Guard round the tail of a robotic mower, which also carries its caster and handle. Datum: lawn under the drive axle; x aft, z up, mm.

- Chassis pads, z=131.5: (178,±98), under Ø20 shell buffers, and (251,±66). Screws Ø4.
- The chassis' tail passes through: half outline (150,82),(222,65),(248,36), R14.
- Caster axis x=293, on two 608 bearings (8×22×7). Its spindle's collar bears up at z=76 and its clip sits at z=135; it must drop 6 when lifted. The wheel sweeps radius 45 up to z=56, its fork radius 34 up to z=73.
- Handle: feet on z=135 at (302,±33), screwed from below; shelf at z=143.5, screws (270,±33).
- Hall switch on z=135, screws (277,±9.5).
- Cover the blades' sides, x=112 to 205, down to z=35 or lower.
- 100 N lifts the handle at x=337; 60 N sideways at the caster's foot.
- Outdoors, knocks. 100,000 a year.

Knocks and a large, open shape point to injection-moulded PP with 3.5 mm walls. The flank leans outwards towards its foot, so it releases from the mould. Its lower edge rises from z=20 at the front, through 33 at the blades' aft end, to about 52 at the tail.

The flat top lies on the chassis pads. Lifting 100 N at x=337 pulls each screw at x=251 with about 109 N, while the pads at x=178 push back with 59 N each.

The caster's two bearings sit in a 27 mm tube, with centres 46 mm apart. A 60 N side push at the ground loads the lower one with 60 × 125.5 / 46 = 164 N. Three webs tie the tube to the top.

The upper seat is sunk so that the bearing's top lies 6 mm under the clip, which gives the drop. The seats are 21.92 mm for a light press fit, each formed from its own side.

Two posts rise to the handle's shelf.

The part in build123d (millimetres):

```python
"""Skirt."""

import math
from build123d import *

CASTER_X = 293
CASTER_DROP = 6
MOUNTS = [(-100, 86, 124), (178, 98, 135)]  # x, y, and the seat of each rubber buffer
TUB = [(-128, 30), (-55, 88), (60, 88), (150, 82), (222, 65), (248, 36)]
TUB_CORNER = 14
RIM_Z = 58
SKIRT_POST = (251, 66)
PILOT_39, PILOT_29, CLEAR_39, CLEAR_29 = 3.1, 2.3, 4.4, 3.3  # holes for 3.9 and 2.9 thread-forming screws
SKIRT_TOP = [(60, 0), (60, 60), (72, 112), (115, 125), (160, 124), (207, 116), (255, 97), (300, 61), (320, 0)]
SKIRT_FOOT = [(55, 0), (55, 64), (68, 122), (115, 136), (162, 133), (212, 124), (264, 106), (316, 68), (341, 0)]
SKIRT_EDGE, SKIRT_RISE, SKIRT_Z, SKIRT_WALL = [(112, 20), (160, 26), (260, 42), (400, 60)], 30, 135, 3.5
SKIRT_LEDGE, SCALLOP = 32, (165, 255, 7)  # the rim's height at the front; the hollow in each flank: from, to and depth
BEARING_Z = (76, SKIRT_Z - CASTER_DROP - 7)  # two 608 bearings, the upper one sunk by the caster's drop
DROP_SCREW = (CASTER_X - 16, 9.5)
PORT_SCREW, PORT_FOOT, SHELF_Z = (270, 33), (302, 33), 143.5
UP = Vector(0, 0, 1)


def both(places):
    """Each place, and its mirror image on the other side of the mower."""
    return [(p[0], side * p[1], *p[2:]) for p in places for side in (1, -1)]


def post(x, y, root, tip, d, draft=0.0):
    """A round post or hole that is d across at its tip and widens to its root."""
    plane, height = Plane((x, y, root), z_dir=(0, 0, tip - root)), abs(tip - root)
    return Solid.make_cone(d / 2 + height * math.tan(math.radians(draft)), d / 2, height, plane) if draft else Solid.make_cylinder(d / 2, height, plane)


def rib(x0, x1, y0, y1, root, tip, draft=0.0):
    """A rib or slot of that plan at its tip, which thickens to its root."""
    more = abs(tip - root) * math.tan(math.radians(draft))
    (x0, x1), (y0, y1) = sorted((x0, x1)), sorted((y0, y1))
    low, high = [[(x0 - m, y0 - m, z), (x1 + m, y0 - m, z), (x1 + m, y1 + m, z), (x0 - m, y1 + m, z)] for z, m in ((root, more), (tip, 0))]
    sides = [[low[k - 1], low[k], high[k], high[k - 1]] for k in range(4)]
    return Solid(Shell([Face(Wire.make_polygon(corners)) for corners in (low, high, *sides)]))


def turned(*profile):
    """A solid of revolution about z, from (radius, z) corners."""
    return Solid.revolve(Face(Wire.make_polygon([(r, 0, z) for r, z in profile])), 360, Axis.Z)


def side_cut(line, reach=260):
    """All that lies under a line of the side view."""
    corners = [*line, (line[-1][0], -40), (line[0][0], -40)]
    outline = Wire.make_polygon([(x, -reach, z) for x, z in corners])
    return Solid.extrude(Face(outline), (0, 2 * reach, 0))


def ease(t):
    t = min(max(t, 0), 1)
    return t * t * (3 - 2 * t)


def loop(half, steps=3):
    """Points of the smooth closed curve through a half outline and its mirror image."""
    given = [Vector(*p) for p in half] + [Vector(p[0], -p[1], *p[2:]) for p in half[-2:0:-1]]
    poles, n = given, len(given)
    for _ in range(12):
        poles = [poles[i] + given[i] - (poles[i - 1] + poles[i] * 4 + poles[(i + 1) % n]) / 6 for i in range(n)]
    weights = [((1 - t) ** 3, 3 * t**3 - 6 * t * t + 4, 1 + 3 * (t + t * t - t**3), t**3) for t in (k / steps for k in range(steps))]
    return [sum((poles[(i + k - 1) % n] * (w[k] / 6) for k in range(4)), Vector()) for i in range(n) for w in weights]


def grown(points, by):
    """A clockwise outline, moved outward."""
    return [p + Vector(a.Y - b.Y, b.X - a.X).normalized() * by for a, p, b in zip(points[-1:] + points, points, points[1:] + points[:1])]


def ring(points):
    return Wire(Edge.make_spline(points, periodic=True, parameters=list(range(len(points) + 1))))


def chain(*parts):
    """Single rings and smooth bands of rings, joined by straight bands."""
    bands, last = [], None
    for part in parts:
        band = [part] if isinstance(part[0], Vector) else part
        bands += ([[last, band[0]]] if last else []) + ([band] if len(band) > 1 else [])
        last = band[-1]
    return bands


def skin(bands):
    """A solid lofted through bands of rings. Unless the bands close on themselves, both ends are flat."""
    faces = [f for band in bands for f in Shell.make_loft([ring(r) for r in band], ruled=len(band) == 2).faces()]
    ends = [] if bands[0][0] is bands[-1][-1] else [Face(ring(bands[0][0])), Face(ring(bands[-1][-1]))]
    return Solid(Shell(faces + ends))


def tub_plan(grow=0.0, z=RIM_Z):
    with BuildSketch(Plane.XY.offset(z)) as plan:
        Polygon(*[(x, -y) for x, y in TUB], *TUB[::-1], align=None)
        fillet(plan.vertices(), TUB_CORNER)
        if grow:
            offset(amount=grow)
    return plan.sketch


def skirt_rings(inset):
    """The guard under the tail, from its foot up: a rim, a ledge, and a flank that narrows and is scalloped behind each wheel."""
    top, foot, (start, end, depth) = grown(loop(SKIRT_TOP, 4), -inset), grown(loop(SKIRT_FOOT, 4), -inset), SCALLOP

    def flank(f, p, inward, share):
        rise = SKIRT_RISE * max(f.X - 70, 0) / 270
        z = 10 + rise - inset / 3 + (SKIRT_Z - 10 - rise - inset * 2 / 3) * share
        above = z + inset * 0.45 - rise - SKIRT_LEDGE
        hollow = depth * ease((f.X - start) / 35) * ease((end - f.X) / 35) * ease(above / 20)
        return f + (p - f) * (0.12 * share + 0.28 * share**2 - 0.07 + 0.3 * ease(above / 14) + 0.37 * ease((above - 4) / 44)) + inward * hollow + UP * z

    return [[flank(f, p, q - f, k / 24) for f, p, q in zip(foot, top, grown(foot, -1))] for k in range(25)]


def under_skirt():
    return side_cut([(0, SKIRT_Z + 40), (SKIRT_EDGE[0][0] - 3, SKIRT_Z + 40), *SKIRT_EDGE])


low, high = BEARING_Z
under, seat = SKIRT_Z - SKIRT_WALL, 22 / 2 - 0.04
with BuildPart() as skirt:
    add(skin(chain(skirt_rings(SKIRT_WALL)[::-1], skirt_rings(0))))
    add(under_skirt(), mode=Mode.SUBTRACT)
    add([post(CASTER_X, 0, under + 1, low, 27, 0.6)] + [Location((CASTER_X, 0), a) * rib(11, reach, -0.8, 0.8, under + 1, low + 16, 0.5) for a, reach in ((-105, 52), (105, 52), (180, 34))])
    add([post(x, y, SKIRT_Z - 1, SHELF_Z, 8, 1) for x, y in both([PORT_SCREW])] + [post(x, y, under + 1, SKIRT_Z - 10, 5.8, 1) for x, y in both([DROP_SCREW])])
    extrude(tub_plan(0, under - 1), SKIRT_WALL + 2, taper=1, mode=Mode.SUBTRACT)
    # seats for two 608 bearings, 22 x 7
    holes = [Pos(CASTER_X) * turned((0, low - 1), (11.5, low - 1), (11.5, low), (seat, low + 0.5), (seat, low + 7), (9.7, low + 7), (10.15, high), (seat, high), (seat, high + 6.5), (11.3, high + 7), (11.4, SKIRT_Z + 1), (0, SKIRT_Z + 1))]
    holes += [post(x, y, under - 1, SKIRT_Z + 1, CLEAR_39) for x, y in both([SKIRT_POST, MOUNTS[1][:2]])]
    holes += [post(x, y, under - 1, SKIRT_Z + 1, CLEAR_29) for x, y in both([PORT_FOOT])]
    holes += [post(x, y, SHELF_Z, under - 1, PILOT_39 - 0.15, 0.5) for x, y in both([PORT_SCREW])]
    holes += [post(x, y, SKIRT_Z, SKIRT_Z - 8, PILOT_29 - 0.15, 0.5) for x, y in both([DROP_SCREW])]
    add(holes, mode=Mode.SUBTRACT)

result = skirt.part
```
